Copper busbars on edge, 8 mm thick, are clamped in a row between two earthed rails. The part wanted holds one side of a bar at one support. Thirty go into each panel: 30,000 a year.

At every support the bar has a round 20 mm hole. An M10 steel rod, earthed and covered by an insulating sleeve of 13.5 mm outside diameter, runs through its middle. An identical part comes from the bar's other side and shares the hole. The two must centre the bar and grip its faces without shake. 20 mm from the bar's face, a tubular spacer of 32 mm diameter takes over.

A short circuit pushes a bar sideways with up to 5.4 kN at one support, along the rod. The supply is 480 V; the air is dry indoor air, and the bars run warm.

This is a ring with a short nose: the ring bears on the bar's face, and the nose enters the hole and centres the bar. It is compression moulded in BMC, a glass-filled polyester that insulates, stays stiff when warm and suits 30,000 a year.

The nose is 3.8 mm long. Two of them in an 8 mm bar leave a gap of 0.4 mm, so the rings always grip the copper before the noses can meet. The nose is 19.7 mm across at its root and 19.4 at its tip, so it enters the 20 mm hole easily.

The ring is 35 mm across and 20 mm long. Round the hole it bears on π(17.5² - 10²) = 648 mm², so the fault's 5.4 kN makes only 8.3 MPa. The bore tapers from 14.8 to 14 mm; it clears the sleeve and releases from the mould, as does the outside, which loses 0.4 mm of radius.

The part in OpenSCAD (millimetres):

```openscad
// Bus insulator. Its nose nests in the bar's hole. Origin: on the face that bears on the bar.

$fn = 96;

bar_t = 8;
insulator_d = 35;
insulator_l = 20;
insulator_lean = 0.4;
nest_d = 20;
nest_play = 0.3;
nest_gap = 0.4;  // the gap lies between the noses of two insulators
spacer_bore = 14;

nose = (bar_t - nest_gap) / 2;
bore = spacer_bore / 2;
lean = insulator_lean;

module insulator() {
    rotate_extrude()
        polygon([
            [bore, -nose],
            [nest_d / 2 - nest_play, -nose],
            [(nest_d - nest_play) / 2, 0],
            [insulator_d / 2, 0],
            [insulator_d / 2 - lean, insulator_l],
            [bore + lean, insulator_l]
        ]);
}

insulator();
```
